Neighbouring poles of a fuse disconnector stand face to face and must be joined side by side in one push, with nothing showing outside. Take the plane where the two housings touch as datum; both sides are alike. Each housing has an oval recess 8 x 3 mm, 0.9 mm deep. From its floor a tapered mouth, 6.4 mm narrowing to 4.8 mm, leads into a flat hole 1.7 mm high. At 5.9 mm from the datum the hole widens suddenly from 5 to about 6.8 mm, and it stays open for at least 2.9 mm more. The joint only has to hold the poles together in handling and on the rail, and is made once. It lies between live poles at 500 V, so the part must insulate and be V-0. Annual quantity is 400,000.

A metal clip would bridge the insulation between poles, so the connector is moulded in PA6 V0. It is a flat H, 1.5 mm thick, which lies flat in the mould and needs no slides.

The bridge is 1.7 mm thick and 6.7 mm long and sits in the two recesses, so the housings still close face to face. Two arms on each side, 0.9 mm thick, reach through the flat holes. Their barbs begin 6.05 mm from the middle, just past the step at 5.9 mm, and stand 6 mm across against the 5 mm hole.

Tips 4.3 mm across enter the 4.8 mm hole freely and slope up to the barbs. Going in, each arm bends 0.6 mm over 5.2 mm, a strain of 1.5 x 0.9 x 0.6/5.2² = 3.0%, which the nylon bears for one assembly. The barbs' square backs make the joint permanent, provided that they pass the step in both poles. Pressing on the second pole pushes the connector into the first until the bridge meets the recess's floor. A 1.2 mm bridge would stand 0.3 mm clear of each floor. With barbs 5.92 mm from the middle, the second pole's would then begin only 5.92 - 0.3 = 5.62 mm from the datum, 0.28 mm short of the step, and friction alone would hold that pole.

The 1.7 mm bridge therefore nearly fills the 1.8 mm of the two recesses, and can shift only 0.05 mm either way. The second pole's barbs begin at least 6.05 - 0.05 = 6.00 mm from the datum, 0.1 mm past the step, and the poles can part by 2 x (6.05 - 5.9) = 0.3 mm at most.

The model, in OpenSCAD:

```openscad
// Pole connector. An H with four barbed arms, which snaps into two neighbouring poles

$fn = 96;

PITCH = 17.8;
HALF = PITCH / 2;
PLAY = 0.2;
LINK_HOLE = [4.8, 1.7];
LINK_LEDGE = 3;

edge = LINK_HOLE[0] / 2 - 0.05;
reach = HALF - LINK_LEDGE + 0.15;  // past the step, even when the bridge lies against one recess's floor

web = 0.85;             // half the width of the crossbar, which nearly fills the two recesses
tip = reach + 1.6;
root_fillet = 0.4;

// A quarter of the outline, with the gap between the arms still filled
module quarter() {
    polygon([
        [0, 0], [0, edge + 1], [web, edge + 1], [web, edge],
        [reach, edge], [reach, edge + 0.65], [reach + 0.3, edge + 0.65],
        [tip, edge - 0.2], [tip, 0]
    ]);
}

// The gap between two arms, rounded at their roots; it widens towards the
// tips and runs on past them at the same slope
module gap() {
    root = edge - 0.9;
    end = root + 2 * 0.1;
    far = web + 2 * (tip - web);
    offset(r = root_fillet) offset(delta = -root_fillet)
        polygon([[web, -root], [far, -end], [far, end], [web, root]]);
}

linear_extrude(height = LINK_HOLE[1] - PLAY, center = true)
    difference() {
        for (x = [0, 1], y = [0, 1])
            mirror([x, 0]) mirror([0, y]) quarter();
        for (x = [0, 1])
            mirror([x, 0]) gap();
    }
```
